Design the foot at each end of a drone's landing skids. A skid is a carbon tube, 14 mm outside and 12 mm inside, lying level and cut square; its ends are open and must be closed against water and grit. The foot touches the ground first, on wet paving or roofing, and keeps the tube off it. A hard landing puts about 66 N on each foot, and crews should be able to replace a worn one without tools. We need 4,000 a year.

A rubber cap covers the tube's open end and gives grip with the same piece. I choose EPDM, which stands weather and water, and compression mould it.

The bore is 13.4 mm for the 14 mm tube. That stretches the rubber by about 4.5%, so the cap holds by its own grip over 21 mm of tube and pulls off by hand without glue.

Outside it is 20 mm across for its outer half, which keeps the tube 3 mm off the ground, and narrows to 18 mm at the mouth. The end is closed by 3 mm of rubber and rounded by 4 mm, so the skid slides over a joint in the paving rather than catching on it. Because the cap is round, it can be pushed on at any angle, and turned when one side is worn.

The part in FreeCAD (millimetres):

```python
"""Skid pad."""

import FreeCAD as App
import Part
from FreeCAD import Vector
import math

SKID_D = 14
FOOT_D, FOOT_L = 20, 24

grip = SKID_D / 2 - 0.3
radius = 4

# Half section in the XZ plane, with the top outer corner rounded
round_start = Vector(FOOT_D / 2, 0, 3 - radius)
round_mid = Vector(
    FOOT_D / 2 - radius + radius * math.cos(math.radians(45)),
    0,
    3 - radius + radius * math.sin(math.radians(45)),
)
round_end = Vector(FOOT_D / 2 - radius, 0, 3)

lower = Part.makePolygon([
    round_end,
    Vector(0, 0, 3),
    Vector(0, 0, 0),
    Vector(grip, 0, 0),
    Vector(grip, 0, 3 - FOOT_L),
    Vector(FOOT_D / 2 - 1, 0, 3 - FOOT_L),
    Vector(FOOT_D / 2, 0, -10),
    round_start,
])
corner = Part.Arc(round_start, round_mid, round_end).toShape()
profile = Part.Face(Part.Wire(lower.Edges + [corner]))

result = profile.revolve(Vector(0, 0, 0), Vector(0, 0, 1), 360)
Part.show(result)
```
